Two small switches and a terminal strip need a weatherproof home on the side of a round housing, 127.9 mm across. Datum: the housing's axis, and the height of a 7.8 mm finger that sticks out of it and moves 6 mm up and down. The finger's 14 mm head, 85 to 94 mm out, works the switches; the finger is fitted after the box.

The housing has a flat, 22 mm wide, 63 mm out, with M5 threads 17 above and below the finger. Foam 3 mm thick seals there and under the lid. The contents cover 62 x 73 mm, from 19 above the finger to 54 below, stand 17 mm high and need four M4 threads, 14 and 25 mm to each side, 27 below the finger. Three M12x1.5 cable fittings enter from one side. A gear case lies 38 below the finger and reaches 76 out. Stay within 110 out. 300 a year.

At 300 a year a casting die would not pay, so I mill the box from a block of 6061-T6, which cuts fast and does not rust.

It is 86 mm wide and 99 mm high, with 5 mm side walls. The pocket is 20 mm deep and starts 80 mm out, so the finger's head works inside it. The back is hollowed to fit the housing and has a 22 mm channel that squeezes the foam from 3 to 2 mm. Below the finger the back steps out to 77 mm, which clears the gear case by 1 mm and leaves a 3 mm floor.

A slot 10 mm wide and 22 mm long passes the finger's shank over its whole travel. Two counterbored holes take the M5 screws from inside, under the lid.

The front rim is 2 mm lower than four corner pads. The lid lands on the pads, so the foam is always squeezed by the same third. One side wall has the three M12x1.5 entries.

CAD program (build123d, mm):

```python
"""Side box. Its origin is the middle of the lid's seat; Z points away from the housing, Y up.

The housing's axis lies at z = -100, the finger in its middle position at y = 22.5.
"""

from functools import cache
from build123d import *

FLOAT = 6  # travel of the finger each way
RUN = 0.1
PITCH = {3: 0.5, 4: 0.7, 5: 0.8, 6: 1, 8: 1.25, 10: 1.5, 12: 1.75}
TAP_DRILL = {3: 2.5, 4: 3.3, 5: 4.2, 6: 5, 8: 6.8, 10: 8.5}
CLEAR = {3: 3.4, 4: 4.5, 5: 5.5, 6: 6.6, 8: 9, 10: 11, 12: 13}
BARREL_D = 128
FINGER_Z = 108
FINGER_D = 8
BOX_W = 86
BOX_Z = 36
BOX_TOP = 135
BOX_FRONT = -100
BOX_WING = -49
BOX_WALL, BOX_FLOOR, BOX_BACK, BOX_STEP_Z, BOX_POST, LID_EDGE, LID_PAD = 5, -80, -77, 71, 15, 5, 9
BOX_H, BOX_MID = BOX_TOP - BOX_Z, (BOX_TOP + BOX_Z) / 2
LID_PITCH = (BOX_W - 2 * LID_EDGE, BOX_H - 2 * LID_EDGE)
FOAM_GAP = 2
SADDLE_FLAT = -63
SADDLE_W = 22
BOX_SCREW_Z = (FINGER_Z - 17, FINGER_Z + 17)
BOX_SCREW_SEAT = -73
LID_THREAD = 10.5
BOX_COUNTERBORE, FINGER_WAY = 9.5, FINGER_D + 2
ENTRY_X, ENTRY_Z = -90, (78, 98, 58)  # two glands and the control socket, in one side wall
CHASSIS_LOW = -35
CHASSIS_SCREWS = {side: [(side * x, CHASSIS_LOW + 8) for x in (14, 25)] for side in (-1, 1)}
UP = (Align.CENTER, Align.CENTER, Align.MIN)
DOWN = (Align.CENTER, Align.CENTER, Align.MAX)


def section(*corners):
    """Half section of a round piece, from corners (diameter, z) or (diameter, z, chamfer)."""
    points = []
    for k, (d, z, *chamfered) in enumerate(corners):
        here = Vector(d / 2, z)
        beside = [Vector(c[0] / 2, c[1]) for c in (corners[k - 1], corners[(k + 1) % len(corners)])]
        points += [here + (p - here).normalized() * chamfered[0] for p in beside] if chamfered else [here]
    with BuildSketch(Plane.XZ) as half:
        Polygon(*points, align=None)
    return half.sketch


def drill_depth(d, thread):
    return thread + 3 * PITCH[d]


@cache
def tapped(d, thread):
    """What a blind tapped hole takes away, from z = 0 down."""
    core, deep = TAP_DRILL[d], drill_depth(d, thread)
    with BuildPart() as hole:
        revolve(section((0, 0), (d, 0), (d, -thread), (core, -thread), (core, -deep), (0, -deep - 0.3 * core)), Axis.Z)
    return hole.part


def box_opening():
    with BuildSketch() as opening:
        Rectangle(BOX_W - 2 * BOX_WALL, BOX_H - 2 * BOX_WALL)
        with GridLocations(*LID_PITCH, 2, 2):
            Circle(BOX_POST / 2, mode=Mode.SUBTRACT)
        fillet(opening.vertices(), 4.5)
    return opening.sketch


def box_rim(beyond=0.0, play=0.0):
    """The box's front without the four corner pads that the lid is screwed down on."""
    with BuildSketch() as rim:
        Rectangle(BOX_W + 2 * beyond, BOX_H - 2 * (LID_PAD + play))
        Rectangle(BOX_W - 2 * (LID_PAD + play), BOX_H + 2 * beyond)
        fillet(rim.vertices().sort_by_distance((0, 0, 0))[:4], LID_PAD - LID_EDGE + play)
    return rim.sketch


def finger_way():
    with BuildSketch() as way:
        SlotCenterToCenter(2 * FLOAT, FINGER_WAY, rotation=90)
    return way.sketch


floor, finger = BOX_FRONT - BOX_FLOOR, FINGER_Z - BOX_MID
with BuildPart() as box:
    Box(BOX_W, BOX_H, BOX_WING - BOX_FRONT, align=DOWN)
    with Locations((0, 0, BOX_FRONT)):  # saddle on the round housing, with a channel for its gasket
        Cylinder(BARREL_D / 2 - RUN / 2, BOX_H, rotation=(90, 0, 0), mode=Mode.SUBTRACT)
        Box(SADDLE_W, BOX_H, FOAM_GAP - SADDLE_FLAT, align=UP, mode=Mode.SUBTRACT)
    with Locations((0, BOX_STEP_Z - BOX_MID, BOX_FRONT - BOX_BACK)):  # clears the gear case
        Box(BOX_W, BOX_H, BOX_W, align=(Align.CENTER, Align.MAX, Align.MAX), mode=Mode.SUBTRACT)
    extrude(box_opening(), floor, mode=Mode.SUBTRACT)
    extrude(box_rim(), -FOAM_GAP, mode=Mode.SUBTRACT)
    extrude(Pos(0, finger) * finger_way(), BOX_FRONT / 2, mode=Mode.SUBTRACT)
    with GridLocations(*LID_PITCH, 2, 2):
        add(tapped(4, LID_THREAD), mode=Mode.SUBTRACT)
    with Locations(*[(0, z - BOX_MID, floor) for z in BOX_SCREW_Z]):
        CounterBoreHole(CLEAR[5] / 2, BOX_COUNTERBORE / 2, BOX_SCREW_SEAT - BOX_FLOOR)
    with Locations(*[(x, finger + y, floor) for x, y in CHASSIS_SCREWS[-1] + CHASSIS_SCREWS[1]]):
        add(tapped(4, LID_THREAD), mode=Mode.SUBTRACT)
    with Locations(*[Pos(-BOX_W / 2, z - BOX_MID, BOX_FRONT - ENTRY_X) * Rot(0, -90, 0) for z in ENTRY_Z]):
        Hole(6, BOX_WALL + 2)  # M12x1.5

result = box.part
```
